Camera payloads hang under a drone's nose from a part that rests on four rubber mounts. The crew pushes the payload's neck up through it and tightens a ring nut by hand from above. Datum: the neck's axis, in mm.
- Neck: Ø30 spigot, threaded M30 × 1.5, above a Ø49 shoulder.
- Key: a Ø3 pin at 20 aft of the axis, midway between the two rear mounts, standing 2.5 above the shoulder, sets the payload's direction.
- Ring nut: its foot, Ø40, must bear flat.
- Rubber mounts: Ø16, with M4 threads, on an 80 square.
- Load: 4 kg of payload, jolted downward at 9 g in a hard landing.
- Low mass matters, as it sits far ahead of the balance point.
- Number: 60 a year.

The load is 4 × 9 × 9.81 = 353 N, or 88 N at each mount. A flat plate carries it, laser-cut from 6061-T6.

The key pin settles the thickness. It stands 2.5 mm out of the shoulder, so 3 mm of plate swallows it and the ring nut still lands flat. The pin's hole is 3.2 mm and the spigot's 30.3 mm, so the neck goes in by hand but can't turn.

The square is 98 mm wide with 9 mm corners, which leaves 9 mm of metal round the centre of each mount's 4.5 mm hole. Force runs only from the neck out to the corners, so a 40 mm radius scallop is cut from each side. It leaves four arms that are 19 mm wide at the waist and broaden toward the centre, where the bending grows. Near the shoulder they see about 55 MPa. The weakest section lies further in, from scallop to scallop through the spigot's and the pin's holes, where only 60 − 30.3 − 3.2 = 26.5 mm of width is left. The two mounts on one side of it push with 177 N, at a lever of about 27 mm from the ring nut's foot. That is 4,800 N mm on a section modulus of 26.5 × 3² / 6 = 40 mm³, or about 120 MPa: half of the 240 MPa at which 6061-T6 yields, so the plate holds.

CAD program (build123d, mm):

```python
"""Damper plate. Payload interface: a 30 mm spigot and a 3 mm key pin."""

import math
from build123d import *

SPIGOT_D = 30
KEY_R = 20
DAMPER_PITCH = 80
DAMPER_PLATE_T = 3
SIDES = (1, -1)


def sin(angle):
    return math.sin(math.radians(angle))


def cos(angle):
    return math.cos(math.radians(angle))


def ring(pcd, count=4, start=45):
    return [(pcd / 2 * cos(start + 360 * k / count), pcd / 2 * sin(start + 360 * k / count)) for k in range(count)]


def square(width, length):
    return [(x * width / 2, y * length / 2) for x in SIDES for y in SIDES]


with BuildPart() as plate:
    with BuildSketch():
        RectangleRounded(DAMPER_PITCH + 18, DAMPER_PITCH + 18, 9)
        with Locations(*ring(2 * DAMPER_PITCH - 20, start=0)):
            Circle(40, mode=Mode.SUBTRACT)
        Circle(SPIGOT_D / 2 + 0.15, mode=Mode.SUBTRACT)
        with Locations(*square(DAMPER_PITCH, DAMPER_PITCH)):
            Circle(2.25, mode=Mode.SUBTRACT)
        with Locations((0, KEY_R)):
            Circle(1.6, mode=Mode.SUBTRACT)
    extrude(amount=DAMPER_PLATE_T)

result = plate.part
```
